- Purpose: a firm, flat place for a hydraulic manifold on a thin-walled steel beam.
- The manifold's foot is 100 mm long and 80 mm wide. From its centre, four M6 screws sit at ±15 mm along and ±29 mm across. They reach 7 mm beyond the foot.
- The beams are hollow sections with walls of 4 or 5 mm. The narrowest face is 80 mm wide, with edges rounded to a radius of 10 mm. The seat is welded on, and the inside of the beam cannot be reached.
- Manifold and valves weigh about 5 kg and shake with a moving arm.
- Six a year, outdoors in salt spray.

A 4 mm wall gives an M6 screw only four turns, and nobody can put a nut inside the beam. I therefore add thickness where the screws are: S355 flat bar, 8 mm thick. The screws reach 7 mm in, so they find seven turns and stop short of the beam.

The seat is as long as the manifold, 100 mm, which supports the foot from end to end. Across, I make it 70 mm rather than 80. On the narrowest beam this leaves 5 mm each side for the weld, and the manifold's edge hides it. The flat of that face is only 60 mm wide, so the seat's long edges stand 1.3 mm clear of the rounding, and the weld has to fill that gap.

The outermost threads, at 29 mm, still have 6 mm from their centre to the seat's edge. Bar stock needs only a saw cut, four drilled holes and a tap. The same seat fits all three beams.

The part in CadQuery (millimetres):

```python
"""Valve seat."""

import cadquery as cq


def corners(x, y):
    return [(x, y), (-x, y), (-x, -y), (x, -y)]


MANIFOLD = (100, 80, 70)
MANIFOLD_SCREWS = corners(15, 29)
VALVE_SEAT_W, VALVE_SEAT_T = 70, 8  # a flat seat, welded on the hollow sections

size = (MANIFOLD[0], VALVE_SEAT_W, VALVE_SEAT_T)
screws = MANIFOLD_SCREWS
d = 6

result = (
    cq.Workplane("XY")
    .box(*size, centered=(True, True, False))
    .faces(">Z")
    .workplane()
    .pushPoints(screws)
    .hole(d)
)
```
